Rotor of a quiet fan that blows upward through a perforated top. It should move about 4 l/s at up to 1,500 rpm, and glow from blue lamps on a board underneath.

Take z = 0 at the upper face of the thrust washer (5 mm outside, 2.2 bore) on which it runs. The shaft's knurled end, 2.0 mm thick, reaches from there to z = 2.8 and must turn with the rotor. A steel ring with the magnet in it, 25.1 mm outside, is glued in between z = -4.2 and 2.8. Inside that ring the coils stand still, up to z = 1.6, with a 10 mm hole in their middle. The duct is 82.4 mm wide. Four struts cross it below z = -8.5, and over them lies the lamps' board, 35 mm across, with its upper face at z = -6.7; the perforated top lies at z = 7 and can sag 1 mm. 500,000 a year.

SAN, tinted blue and translucent, lets the lamps light the blades from below. It is moulded round the shaft's knurl, so there is no press fit to split the hub.

The rotor is 80 mm across, which leaves 1.2 mm to the duct. The hub is 27.8 mm, with a wall of about 1.3 mm round the steel ring, which thins to 1.1 mm at the lower rim under the blades, and ends at z = 4, 3 mm below the top. A 4.6 mm boss runs down through the hole in the coils: it grips the whole knurl, and its end is the thrust face.

There are eleven blades, a number that shares no factor with the four struts, so they never pass all the struts at once. Each spans 25° of its 32.7° share. As they don't overlap in plan, the mould opens straight, without slides. The blades slope at about 45° at the hub and 19° at the tip, where they move fastest, and their tips are swept.

The model, in CadQuery:

```python
"""Impeller. It turns anticlockwise, seen from above, and blows upward. Here z = 0 is 10.5 mm below the thrust washer's upper face."""

import math
import cadquery as cq

PLAY = 0.2
ROOT = 0.5
ROTOR = 80
BLADES = 11
BLADE_SWEEP = [(13, 0), (26, 9), (41, 26)]  # degrees at each radius
BLADE_Z, BLADE_H, BLADE_T, BLADE_SPAN, CAMBER = 6.3, 7.8, 1.6, 25, 0.7  # the span in degrees
HUB, HUB_WALL, HUB_Z, HUB_TOP, HUB_BOSS = 27.8, 1.2, 6.1, 14.5, 4.6
MAGNET = 24
MAGNET_H = 7
SLEEVE_T = 0.5
GLUE = 0.1
SHAFT = 2
BEARING_L = 7
BEARING_Z = 3.2
THRUST_T = 0.3
ROOF = HUB_TOP - HUB_WALL
TUBE_TOP = BEARING_Z + BEARING_L
LEAN = math.tan(math.radians(0.75))  # draft of the fans' walls
SLEEVE = MAGNET + GLUE + 2 * SLEEVE_T


def polar(radius, angle):
    return radius * math.cos(math.radians(angle)), radius * math.sin(math.radians(angle)), 0


def turned(*points):
    """A round body about z, from its section as (radius, z)."""
    return cq.Workplane("XZ").polyline(points).close().revolve(360, (0, 0, 0), (0, 1, 0))


def blade_body(land=0):
    """A blade, lofted from hub to tip. With a land: the room under it, which reaches so far past its edges and widens downward."""
    sections = []
    for radius, angle in BLADE_SWEEP:
        half = radius * math.tan(math.radians(BLADE_SPAN / 2)) + land
        camber = [(half, 0), (0, (BLADE_H - BLADE_T) / 2 - CAMBER), (-half, BLADE_H - BLADE_T)]
        lower, middle, upper = ([(u, BLADE_Z + z + lift) for u, z in camber] for lift in (0, BLADE_T / 2, BLADE_T))
        section = cq.Workplane(cq.Plane(polar(radius, angle), xDir=polar(1, angle + 90), normal=polar(1, angle)))
        if land:
            section = section.spline(middle).lineTo(-half - ROOT, HUB_Z - 1).lineTo(half + PLAY, HUB_Z - 1).close()
        else:
            section = section.spline(lower).lineTo(*upper[-1]).spline(upper[::-1]).close()
        sections.append(section.val())
    return cq.Workplane(obj=cq.Solid.makeLoft(sections))


hub, bore, thrust_face = HUB / 2, (SLEEVE + GLUE) / 2, TUBE_TOP + THRUST_T
blade = blade_body().intersect(turned((0, 0), (ROTOR / 2, 0), (ROTOR / 2, HUB_TOP), (0, HUB_TOP)))
relief = blade_body(PLAY / 4).cut(
    turned((0, 0), (hub - HUB_TOP * LEAN, 0), (hub, HUB_TOP), (0, HUB_TOP))
)  # under the blades the hub's draft is reversed

impeller = turned(
    (0, ROOF), (SHAFT / 2, ROOF), (SHAFT / 2, thrust_face), (HUB_BOSS / 2, thrust_face), (HUB_BOSS / 2, ROOF), (bore, ROOF),
    (bore + MAGNET_H * LEAN, HUB_Z), (hub + (HUB_TOP - HUB_Z) * LEAN, HUB_Z), (hub, HUB_TOP), (0, HUB_TOP),
)
impeller = impeller.edges(">Z").fillet(ROOT / 2)
angles = [i * 360 / BLADES for i in range(BLADES)]
for angle in angles:
    impeller = impeller.cut(relief.rotate((0, 0, 0), (0, 0, 1), angle))
for angle in angles:
    impeller = impeller.union(blade.rotate((0, 0, 0), (0, 0, 1), angle))

result = impeller
```
